- Feeds buffer from one suction tube to both inlet valves of a pump; it comes off by hand when the valves are cleaned.
- Two spigots point down, 60 apart, each 7.9 across and 12 long below a shoulder. Each has an O-ring 8 to 10 mm below the shoulder, made for an 8 mm bore.
- A pillar with an M4 thread stands midway between them, its axis 7.5 below the shoulders and its end face 7 behind the spigots' axes.
- Suction tube: 3/16 inch, with a 5/16-24 flat-bottom fitting, from either side. A plug closes the side not used.
- Flow 120 mL/min, at no more than 0.1 MPa of suction.
- Liquids: salt buffers, 1 M sodium hydroxide, 20% ethanol.
- 1,200 a year.

With suction only, there is no need for a costly high-pressure plastic. PP resists all three liquids, and I mill the block from plate.

A 4 mm bore runs the whole length and ends in a 5/16-24 port at each side, so the tube can come from left or right. At 120 mL/min the liquid moves at only 0.16 m/s there on average.

The ports set the outside. A block 14 mm thick leaves 3 mm of wall round the 7.94 mm thread, and so does the metal below it. At 92 mm long, the ports end 3 mm before the spigot seats.

The seats are 8 mm bores, 11 deep, with a tapered mouth so that the O-rings slide in without being cut. The spigots enter by 10.5 mm, and a 3 mm hole joins each seat to the main bore.

A 4.5 mm hole through the middle takes one M4 thumb screw into the pillar. The O-rings seal on their sides, so the screw only has to keep the block from dropping.

The part in CadQuery (millimetres):

```python
"""Distributor. y points up from the block's top face, which lies 1.5 below the spigots' shoulders; the spigots' axes lie in z = 0, and the pillar is on the -z side."""

import cadquery as cq

HEAD_X = 30
LEAD_IN = 1.2
DISTRIBUTOR = (92, 21, 14)
DISTRIBUTOR_BORE = -14
SPIGOT_SEAL = (8, 11)
DISTRIBUTOR_SCREW = -6

WIDE = (7.94, 1.058, 6.9, 7.4, 9)

HEAD_AXES = [(HEAD_X, 0), (-HEAD_X, 0)]

length, h, w = DISTRIBUTOR
port_d, _, core, thread, port_depth = WIDE
seal_d, seal_depth = SPIGOT_SEAL

distributor = cq.Workplane("XY").box(length, h, w, centered=(True, False, True)).translate((0, -h, 0))

# The long bore, with a flat port at each end
distributor = distributor.faces(">X").workplane(origin=(0, DISTRIBUTOR_BORE, 0)).hole(4)
for end in (">X", "<X"):
    distributor = (
        distributor.faces(end)
        .workplane(origin=(0, DISTRIBUTOR_BORE, 0))
        .cboreHole(core, port_d, thread, depth=port_depth)
    )

# Spigot bores with a 60 degree lead-in for an O-ring, drilled on into the long bore
distributor = (
    distributor.faces(">Y")
    .workplane(origin=(0, 0, 0))
    .pushPoints(HEAD_AXES)
    .cskHole(seal_d, seal_d + LEAD_IN, 60, depth=seal_depth)
    .faces(">Y")
    .workplane(origin=(0, 0, 0))
    .pushPoints(HEAD_AXES)
    .hole(3, -DISTRIBUTOR_BORE)
)

# Screw hole
distributor = distributor.faces(">Z").workplane(origin=(0, DISTRIBUTOR_SCREW, 0)).hole(4.5)

result = distributor
```
